The slit edges of silicon steel strip, 0.5 mm thick and 55 to 55.2 mm wide, rub along the two entry rails of a press tool, and small inserts are to take that wear. Measured from the strip's centre line and the rail's underside, the channel wall stands 27.65 mm out and rises 3.6 mm to a lip that reaches in to 25.5 mm, with the rail's top at 5 mm; an insert must lie flush with the wall, stay within the rail's height, and keep within 8 mm along the strip and 33 mm of the centre line, where a pocket will be cut to suit. The strip advances 53 mm a stroke at 300 strokes/min, thinly oiled, and pushes the inserts outward; they must last a million strokes and stay in place when a rail is lifted off, and with two per rail, 40 are needed a year.

A million strokes of 53 mm drag 53 km of slit edge past each pad. Tungsten carbide suits that rubbing, and a pad this small needs little of it. The pad is a 4.92 mm square, wire-cut from a sintered blank and diamond-ground to the rail's 5 mm thickness.

The pocket is a 5 mm square that breaks through the channel wall, so the pad shows its full width to the strip. A plain block would then stand 0.61 mm into the channel and pinch the strip. I therefore cut a rebate of that depth, 3.6 mm high, which brings the rubbing face back in line with the wall. Above it the full square remains and fills the pocket to the top of the rail.

The pad is bonded in with epoxy. The 0.04 mm gap a side leaves room for the glue and lets the face be set flush before it cures. The strip pushes the pad against the back of its pocket, so the bond mainly has to keep it in the rail during handling.

CAD program (build123d, mm):

```python
"""Wear pad. The origin is the middle of its square, at the rail's underside and 29.5 mm out from the strip's centre line; +y points away from the strip."""

from math import cos, radians, sin
from build123d import *

STRIP_W = 55
ENTRY_PLAY, TRACK_PLAY = 0.3, 0.5  # the entry rails pass coil slit 0.2 over size; the second play is for other parts of the tool and doesn't shape this pad
WIRE_R = 0.2  # corner that the wire leaves
RAIL_T = 5
CHANNEL_H = 3.6  # rebate under the lip
PAD_W = 5
PAD_Y = 29.5
PAD_BOND = 0.08  # play for the epoxy that holds them


def box(length, width, r):
    return [(x * length / 2, y * width / 2, r) for x, y in ((-1, -1), (1, -1), (1, 1), (-1, 1))]


def placed(corners, x, y, angle=0):
    c, s = cos(radians(angle)), sin(radians(angle))
    return [(x + u * c - v * s, y + u * s + v * c, r) for u, v, r in corners]


def outline(corners):
    with BuildSketch(mode=Mode.PRIVATE) as sketch:
        Polygon(*[corner[:2] for corner in corners], align=None)
        for x, y, r in corners:
            fillet(sketch.vertices().sort_by_distance((x, y, 0))[0], r)
    return sketch.sketch


PAD_EDGE = box(PAD_W, PAD_W, WIRE_R)
ENTRY_CHANNEL, EXIT_CHANNEL = (box(STRIP_W + play, 2 * CHANNEL_H, WIRE_R) for play in (ENTRY_PLAY, TRACK_PLAY))
PAD_REBATE = placed(ENTRY_CHANNEL, -PAD_Y, 0)

with BuildPart() as pad:
    with BuildSketch():
        add(outline(PAD_EDGE))
        offset(amount=-PAD_BOND / 2)
    extrude(amount=RAIL_T)
    extrude(Plane.YZ * outline(PAD_REBATE), PAD_W, both=True, mode=Mode.SUBTRACT)

result = pad.part
```
